In each pole of a circuit breaker, this conductor leads 2000 A from the fixed contacts to the cradle. It also carries 50 kA for 1 s. The whole breaker may lose 250 W.

Lengths count from the contact end, heights from the conductor's middle.

- Contacts: two silver strips, 34 x 14 mm, on the end face, centred 20.75 mm to each side and 2 mm down.
- Supporting copper block: under the first 15 mm, 89 mm wide.
- Arc runner: on top, two M5 screws at 18 mm, 24 mm to each side.
- Housing wall: opening 80.7 x 20.7 mm, from 43 to 51 mm.
- Test leads: two M12 bolts at 114 mm, 40 mm apart.
- Cradle: sprung finger clusters for a blade 80 x 20 mm grip it from 128 to 146 mm. The breaker slides in and out of them.
- A short circuit pushes it sideways with 2,500 N, at 101 mm.

12,000 a year.

The cradle sets the section, 80 x 20 mm, so the bar is sawn from flat copper of that size and drilled. No forming is needed.

- The full section carries 2000/1600 = 1.25 A/mm². The two 13.5 mm holes for test leads leave 53 x 20 = 1060 mm², or 1.9 A/mm².
- Over 146 mm it loses about 2000² × 2×10⁻⁸ × 0.146/0.0016 ≈ 7 W.
- At 50 kA the drilled section carries 47 A/mm², which warms it by only some 13 K in one second.
- The fault's 2,500 N act 86 mm beyond the supporting block, on the bar's stiff side: 2,500 × 86/21,300 ≈ 10 MPa. Even soft copper bears that.
- The cradle end is bevelled at 30°, 3 mm deep on both faces, and so wedges the sprung fingers open.
- The M5 threads are 11 mm deep because copper is soft. They are blind, so the underside stays whole.
- Silver plating keeps the sliding contact's resistance low.

The part in FreeCAD (millimetres):

```python
"""Upper bar. Its contact end, from which the brief counts lengths, lies at x = 214; z = 0 is its middle."""

import math
import FreeCAD as App
import Part
from FreeCAD import Vector

SIDES = (-1, 1)  # right, left

BAR_X = (214, 360)
BAR_W = 80
BAR_T = 20
BAR_EDGE = 1
BAR_LEAD, BAR_LEAD_ANGLE = 3, 30  # the cradle end is a blade that opens the finger clusters, and goes 18 into them
BAR_HOLE, BAR_HOLE_X, BAR_HOLE_PITCH = 13.5, 328, 40  # for M12: test leads are bolted on between housing and contact track
BAR_HOLES = [(BAR_HOLE_X, s * BAR_HOLE_PITCH / 2) for s in SIDES]
COPPER_THREAD_L = 11
RUNNER_SCREW = (232, 24)

TAP_DRILLS = {2: (0.4, 1.6), 3: (0.5, 2.5), 4: (0.7, 3.3), 5: (0.8, 4.2), 6: (1, 5), 8: (1.25, 6.8), 12: (1.75, 10.2)}  # pitch, drill


def blind_threads(body, d, top, length, *centres):
    """Tapped holes down from the top; the drill goes three pitches further."""
    pitch, drill = TAP_DRILLS[d]
    for x, y in centres:
        start = Vector(x, y, top)
        body = body.cut(Part.makeCylinder(d / 2, length, start, Vector(0, 0, -1)))
        body = body.cut(Part.makeCylinder(drill / 2, length + 3 * pitch, start, Vector(0, 0, -1)))
    return body


def make_upper_bar():
    end, face, ramp = BAR_X[1], BAR_T / 2, BAR_LEAD / math.tan(math.radians(BAR_LEAD_ANGLE))
    length = BAR_X[1] - BAR_X[0]
    body = Part.makeBox(length, BAR_W, BAR_T, Vector(BAR_X[0], -BAR_W / 2, -face))
    body = body.makeFillet(BAR_EDGE, [e for e in body.Edges if e.BoundBox.XLength > length / 2])
    for s in SIDES:
        corners = [(end - ramp, s * face), (end, s * (face - BAR_LEAD)), (end, s * face), (end - ramp, s * face)]
        wedge = Part.Face(Part.makePolygon([Vector(x, -BAR_W / 2, z) for x, z in corners]))
        body = body.cut(wedge.extrude(Vector(0, BAR_W, 0)))
    for x, y in BAR_HOLES:
        body = body.cut(Part.makeCylinder(BAR_HOLE / 2, BAR_T, Vector(x, y, -face)))
    return blind_threads(body, 5, face, COPPER_THREAD_L, *[(RUNNER_SCREW[0], s * RUNNER_SCREW[1]) for s in SIDES])


result = make_upper_bar()
Part.show(result)
```
